Inside a lamp's sheet-steel cap, something has to hold the bulb's holder on the cap's axis. Datum: the inner face of the flat on the cap's side, level with the stem outside.

- The cap's axis lies 29.1 mm inward. The holder hangs from a seat 45 mm up, by two ST2.9 screws 7 mm to either side of the axis, on the line toward the flat.
- Two M3 screws come through the flat from the stem, 10 mm up and 10 mm down. They need threads. A 4 mm pilot enters between them.
- A cord bushing snaps into a hole 35 mm up: 10 mm across, with flats 9 mm apart above and below, in sheet of 0.8 to 2 mm.

Room: 31 mm radius round the axis, and 16 mm below the datum. The holder is 38 mm wide lower down. Hands turn the bulb with up to 1 N m, and a 60 W bulb heats everything. 60,000 a year.

Heat and the bulb's torque rule out a plastic arm, and every interface lies on one of two flat faces at right angles. That is a strip of steel bent once: 1.5 mm DC01, made in a progressive die and zinc plated.

The upright lies against the cap's flat, 20 mm wide, which just fits the round cap there. It runs from 14 mm below the datum to the bend. The seat then reaches 41 mm inward, past the axis and both holder screws. Two screws keep the holder from turning with the bulb. Twisting is worst beside the bushing's hole, where 10 mm of width is left: 1,000 / (10 × 1.5² / 3) = 130 MPa, which needs a test.

For the stem's screws, 1.5 mm of sheet is a short thread. Drawn collars add 1.3 mm, so M3 gets 2.8 mm, more than five turns. A 4.3 mm hole takes the pilot.

The bushing's hole has its two flats, so the bushing can't rotate, and the sheet is within the range it snaps into.

CAD program (FreeCAD, mm):

```python
"""Holder bracket. The origin is on the cap's axis, level with the stem; x runs toward the flat, whose inner face (the datum) is at x = 29.1, and z runs up."""

import math

import FreeCAD as App
import Part
from FreeCAD import Vector

PUNCHED_M3 = 3.4
PLATE_T = 1.5
FLANGE_SCREWS = (-10, 10)
PILOT_HOLE = 4.3
SHEET = 0.5
CAP_R = 31.5
CAP_FLAT = 29.6
BUSH_Z = 35
BRACKET_W, BRACKET_FOOT, BRACKET_Z, THREAD_COLLAR = 20, -14, 45, 1.3
HOLDER_SCREWS = (-7, 7)
BRACKET_END = -12
X_AXIS = Vector(1, 0, 0)


def bush_hole():
    r, h = BUSH_HOLE / 2, BUSH_FLATS / 2
    w = math.sqrt(r**2 - h**2)
    a, b, c, d = Vector(0, -w, -h), Vector(0, w, -h), Vector(0, w, h), Vector(0, -w, h)
    return Part.Face(Part.Wire([
        Part.LineSegment(a, b).toShape(),
        Part.Arc(b, Vector(0, r, 0), c).toShape(),
        Part.LineSegment(c, d).toShape(),
        Part.Arc(d, Vector(0, -r, 0), a).toShape(),
    ]))


BUSH_HOLE = 10  # panel hole, diameter
BUSH_FLATS = 9  # panel hole, across its two flats

back, t = CAP_FLAT - SHEET, PLATE_T


def profile_point(x, z):
    return Vector(x, -BRACKET_W / 2, z)


bend = profile_point(back - 2 * t, BRACKET_Z - t)
diagonal = Vector(math.sqrt(0.5), 0, math.sqrt(0.5))
outer_foot = profile_point(back, BRACKET_FOOT)
outer_low = profile_point(back, BRACKET_Z - t)
outer_high = profile_point(back - 2 * t, BRACKET_Z + t)
end_top = profile_point(BRACKET_END, BRACKET_Z + t)
end_bottom = profile_point(BRACKET_END, BRACKET_Z)
inner_high = profile_point(back - 2 * t, BRACKET_Z)
inner_low = profile_point(back - t, BRACKET_Z - t)
inner_foot = profile_point(back - t, BRACKET_FOOT)

profile = Part.Wire([
    Part.LineSegment(outer_foot, outer_low).toShape(),
    Part.Arc(outer_low, bend + diagonal * (2 * t), outer_high).toShape(),
    Part.LineSegment(outer_high, end_top).toShape(),
    Part.LineSegment(end_top, end_bottom).toShape(),
    Part.LineSegment(end_bottom, inner_high).toShape(),
    Part.Arc(inner_high, bend + diagonal * t, inner_low).toShape(),
    Part.LineSegment(inner_low, inner_foot).toShape(),
    Part.LineSegment(inner_foot, outer_foot).toShape(),
])
bracket = Part.Face(profile).extrude(Vector(0, BRACKET_W, 0))

# the only edges as long as the plate is thick are the corners of its two ends
corners = [e for e in bracket.Edges if abs(e.Length - t) < 1e-6]
bracket = bracket.makeFillet(2, corners)
bracket = bracket.cut([
    Part.makeCylinder(PUNCHED_M3 / 2, t, Vector(x, 0, BRACKET_Z))
    for x in HOLDER_SCREWS
])

# drawn collars lengthen the M3 threads
bracket = bracket.multiFuse([
    Part.makeCylinder((3 + t) / 2, THREAD_COLLAR, Vector(back - t - THREAD_COLLAR, 0, z), X_AXIS)
    for z in FLANGE_SCREWS
])

holes = [
    bush_hole().translated(Vector(0, 0, BUSH_Z)).extrude(X_AXIS * CAP_R),
    Part.makeCylinder(PILOT_HOLE / 2, CAP_R, Vector(0, 0, 0), X_AXIS),
]
holes += [
    Part.makeCylinder(3 / 2, CAP_R, Vector(0, 0, z), X_AXIS)
    for z in FLANGE_SCREWS
]
bracket = bracket.cut(holes)

result = bracket
Part.show(result)
```
